- One of two identical sliding jaws of a gripper; it carries the customer's finger. 10,000 a year.
- Datum: middle of the tip's inner edge; x outwards along the travel, z up into the gripper. Travel 6.5 mm.
- Customer's finger: two M4, 15 mm apart, 4 H8 dowel midway, fitted from the inner or outer side.
- Guide: two lips, 3.27 mm high from z = 29.7, with 7.03 mm between them, in a channel 15 mm wide with its roof at z = 40.5.
- Lever: a barrel-shaped tip, 4.97 mm across and 5 mm thick, comes from above at x = 0.55 and dips to z = 34.4.
- Cover: floor from z = 26.0 to 27.3. Its window is 13.2 mm wide, from x = -0.6 to 18.5 with the jaw closed, and should stay covered.
- The other jaw meets this one at x = -8.7.
- Grip 160 N at the finger; at rest 150 N along z, or 6 N m.

A finger, a foot and grooves in one piece would waste over 40% of a bar, so I cast the jaw in stainless 420 and machine only what works. The finger's four faces are milled first, and everything else is measured from them. The foot is hardened and its grooves and notch are ground.

The finger is 17.4 x 12 mm and stops at z = 25.4, 0.6 mm below the cover. The foot ends at x = 10.5, so on opening the finger passes under the cover's end wall. Inwards the foot runs to the flat stop at x = -8.7, which gives 19.2 mm of guide.

The grooves are 3.3 mm high and leave a 7 mm web, for 0.03 mm of play in height and in width. Below them a 1.6 mm plate covers the window inwards of the finger, and the finger's top lies under the outer part. Slits stay open: 0.6 mm along each side and, with the jaw closed, 1.1 mm at the outer end, so coarse chips are kept out, but dust and fluid are not. 6 N m bends the plate to about 110 MPa sideways and 170 MPa along the travel, low for this steel. The notch is 5 mm wide and its floor clears the lever's tip by 0.2 mm. All three finger holes run right through, to serve both sides.

The part in CadQuery (millimetres):

```python
"""Jaw."""

import cadquery as cq

M4 = 4
M4_SINK = 4.7
STROKE = 6.5  # of each jaw
PIVOT_X = 12.5
NOTCH_W, NOTCH_R = 5, 0.5  # for the lever's tip
GAP = 17.4  # between the closed jaws
FINGER_W, FINGER_T, FINGER_R = 17.4, 12, 0.7
FINGER_L = 25.4  # up to the step under the cap
HOLE_Z, HOLE_PITCH, DOWEL_D, DOWEL_SINK = 5.7, 7.5, 4, 4.4  # two M4 with a 4 H8 dowel hole between them
FOOT_IN, FOOT_OUT = -GAP / 2, 10.5  # the feet meet in the middle and end the closing stroke
SHIELD_Z, RAIL_Z, RAIL_H, FOOT_TOP = 28.1, 29.7, 3.3, 37.8
WEB_T, JAW_NOTCH_DEPTH, NOTCH_LEAD = 7, 3.6, 0.4
RAIL_R = 0.2  # the grinding wheel's corner
JAW_NOTCH_X = PIVOT_X - STROKE / 2 - GAP / 2
SIDES = (1, -1)


def sunk_hole(d, sink):
    """The room of a hole through the finger, with a 90 degree countersink at both ends."""
    depth = (sink - d) / 2
    return (
        cq.Workplane("XY")
        .polyline([(0, 0), (0, sink / 2), (depth, d / 2),
                   (FINGER_W - depth, d / 2), (FINGER_W, sink / 2), (FINGER_W, 0)])
        .close()
        .revolve(360, (0, 0, 0), (1, 0, 0))
    )


def jaw_blank():
    """The jaw without its holes."""
    # The finger overhangs the foot, so that it can pass under the cap's end wall
    jaw = (
        cq.Workplane("XZ", origin=(0, FINGER_T / 2, 0))
        .polyline([(0, 0), (FINGER_W, 0), (FINGER_W, FINGER_L), (FOOT_OUT, FINGER_L), (FOOT_OUT, FOOT_TOP),
                   (-FINGER_W, FOOT_TOP), (-FINGER_W, SHIELD_Z), (0, SHIELD_Z)])
        .close()
        .extrude(FINGER_T)
        .edges("|Y").fillet(FINGER_R + 0.1)
        .faces("|Y").edges().fillet(FINGER_R)
    )

    # The foot ends in a flat stop face
    jaw = jaw.cut(
        cq.Workplane("XY", origin=(FOOT_IN - FINGER_W, 0, 0))
        .box(FINGER_W, 2 * FINGER_T, 3 * FOOT_TOP, centered=(False, True, True))
    )

    # A groove in each side runs on a lip of the head
    groove = cq.Workplane("XY").box(2 * FINGER_W, FINGER_T, RAIL_H).edges("|X").fillet(RAIL_R)
    for side in SIDES:
        jaw = jaw.cut(groove.translate((0, side * (WEB_T + FINGER_T) / 2, RAIL_Z + RAIL_H / 2)))

    # The notch for the lever's tip
    notch = (
        cq.Workplane("XZ", origin=(JAW_NOTCH_X, FINGER_T, FOOT_TOP))
        .polyline([(-NOTCH_W / 2 - NOTCH_LEAD, 0), (-NOTCH_W / 2, -NOTCH_LEAD), (-NOTCH_W / 2, -JAW_NOTCH_DEPTH),
                   (NOTCH_W / 2, -JAW_NOTCH_DEPTH), (NOTCH_W / 2, -NOTCH_LEAD), (NOTCH_W / 2 + NOTCH_LEAD, 0)])
        .close()
        .extrude(2 * FINGER_T)
        .faces("<Z").edges("|Y").fillet(NOTCH_R)
    )
    return jaw.cut(notch)


jaw = jaw_blank()
for k, (d, sink) in enumerate([(M4, M4_SINK), (DOWEL_D, DOWEL_SINK), (M4, M4_SINK)]):
    jaw = jaw.cut(sunk_hole(d, sink).translate((0, 0, HOLE_Z + k * HOLE_PITCH)))

result = jaw
```
